- Drives the outermost of three concentric shafts in a robot's forearm.
- Datum: z = 0 at the rear face of the shaft's front bearing, z rearward. Its inner ring is 45 mm across; the bearing's 52 mm housing bore opens at z = 2.
- Shaft: 40 mm, ending at z = 24. Key 3 wide, 14 long, centred on z = 12, 1.2 proud.
- Belt: 5GT round tooth, 5 mm pitch, 12 wide, 380 long, running at z = 44 to 56 from an equal pulley 100 mm away. That pulley guides the belt's rear edge.
- Inside, it must carry the middle shaft's bearing, 47 × 12, at z = 25 to 37. Behind that, another pulley's 42 mm hub runs out to the rear.
- A 5 mm driver hole in the housing points at z = 20.
- Pull to 227 N, 4,500 rpm, dry. 1,000 a year.

Equal pulleys at 100 mm centres with a 380 mm belt need (380 − 200) / 5 = 36 teeth. The pulley is turned from C45, its tooth grooves are milled and its keyway broached.

It is 56.5 mm long. The front 25 mm are bored to 40 mm for the shaft; the rest is bored to 47 mm for the middle shaft's bearing and stays open to the rear, which leaves 2.5 mm round the other pulley's hub. Under the tooth grooves 2.6 mm of wall remain, and in the hub ahead of them 2.5 mm.

The 45 mm nose touches only the bearing's inner ring. Behind it the hub is necked to 50 mm, because the full 52 mm would rub in the housing bore, which is 52 mm too.

One rim stands in front of the teeth, as the other pulley guides the rear edge. Solid with the hub, it would stop the cutter: a 3.1 mm cutter would leave the last 1.55 mm of each groove rounded, and the belt runs within 0.75 mm of the rim, so its teeth would ride up there. The hub is therefore 52 mm from z = 7 to 43, just under the 52.2 mm across the groove floors, so that the cutter runs out over it, and the rim is a steel ring, 61 × 52 × 1.5 mm, slid on against the teeth after milling. It is a piece of its own, which the program leaves out, bored 0.03 mm over the hub. Retaining compound holds it: a press fit would squeeze the thin wall under it, where the middle shaft's bearing must still slide through with 0.03 mm of play. An M4 set screw at z = 20, opposite the key, locks the hub through the driver hole.

CAD program (CadQuery, mm):

```python
"""Outer shaft pulley."""

import math
import cadquery as cq

BONDED = 0.03  # a seat over the ring that it holds
LEAD_IN = 0.4
KEY_WIDTH, KEY_WAY = 3, 1.4  # DIN 6885 A; the thin-walled tubes take the small key, under hubs that are pressed on
BEARINGS = {"6005": (25, 47, 12, 32), "6808": (40, 52, 7, 45)}  # bore, outside, width, inner ring
LOW_MOTOR_X = -147
SHAFT_D = 40
SHOULDER_X = {"A4": -59, "A5": -91}
BELT_PITCH = 5
BELT_LAND = 0.57
GROOVE_W, GROOVE_DEPTH, PULLEY_FACE = 3.1, 2.0, 13.5
ARM_TEETH = 36
MOTOR_HUB_GAP, MOTOR_PULLEY_L = 5, 33  # the belts run within the length of their motors' shafts
LOCK_SCREW_D, LOCK_SCREW_Z = 4, 20
HUB_NECK = (50, 7)


def bonded_seat(bearing):
    """Bore and depth for an outer ring that slides in with retaining compound; only inner rings are pressed."""
    return BEARINGS[bearing][1] + BONDED, BEARINGS[bearing][2]


def pulley_d(teeth):
    """Over the teeth."""
    return round(teeth * BELT_PITCH / math.pi - 2 * BELT_LAND, 2)


BELT_BACK_X = LOW_MOTOR_X + MOTOR_HUB_GAP + MOTOR_PULLEY_L - PULLEY_FACE  # the rear end of the toothed face
PULLEY_NOSE_X = SHOULDER_X["A4"] - BEARINGS["6808"][2]

hub, nose, bore = 52, 45, SHAFT_D
length = PULLEY_NOSE_X - BELT_BACK_X
recess = bonded_seat("6005")[0]
recess_depth = SHOULDER_X["A5"] - BELT_BACK_X
face = length - PULLEY_FACE
floor = length - recess_depth
outside_d = pulley_d(ARM_TEETH)

# From the hub's end: a nose that bears on an inner ring, the hub, the toothed face.
# The hub lies under the grooves' floors, so that the cutter runs out over it.
outside = [
    (nose, 0), (nose, 1),
    (HUB_NECK[0], 1), HUB_NECK, (hub, HUB_NECK[1]),
    (hub, face), (outside_d, face), (outside_d, length),
]
# From the toothed end.
inside = [
    (recess + 2 * LEAD_IN, length), (recess, length - LEAD_IN),
    (recess, floor), (bore, floor),
    (bore, LEAD_IN), (bore + 2 * LEAD_IN, 0),
]

wheel = (
    cq.Workplane("XZ")
    .polyline([(d / 2, z) for d, z in outside + inside])
    .close()
    .revolve(360, (0, 0), (0, 1))
)

grooves = (
    cq.Workplane("XY", origin=(0, 0, face))
    .polarArray(outside_d / 2 - GROOVE_DEPTH + 3, 0, 360, ARM_TEETH)
    .slot2D(6, GROOVE_W)
    .extrude(PULLEY_FACE)
)

keyway = cq.Workplane("XY").box(
    bore / 2 + KEY_WAY, KEY_WIDTH, length, centered=(False, True, False)
)

set_screw = (
    cq.Workplane("YZ", origin=(-hub / 2 - 1, 0, LOCK_SCREW_Z))
    .circle(LOCK_SCREW_D / 2)
    .extrude(1 + (hub - bore) / 2 + 0.5)
)

result = wheel.cut(grooves).cut(keyway).cut(set_screw)  # without its rim, a ring of its own that is bonded on against the teeth after they are milled
```
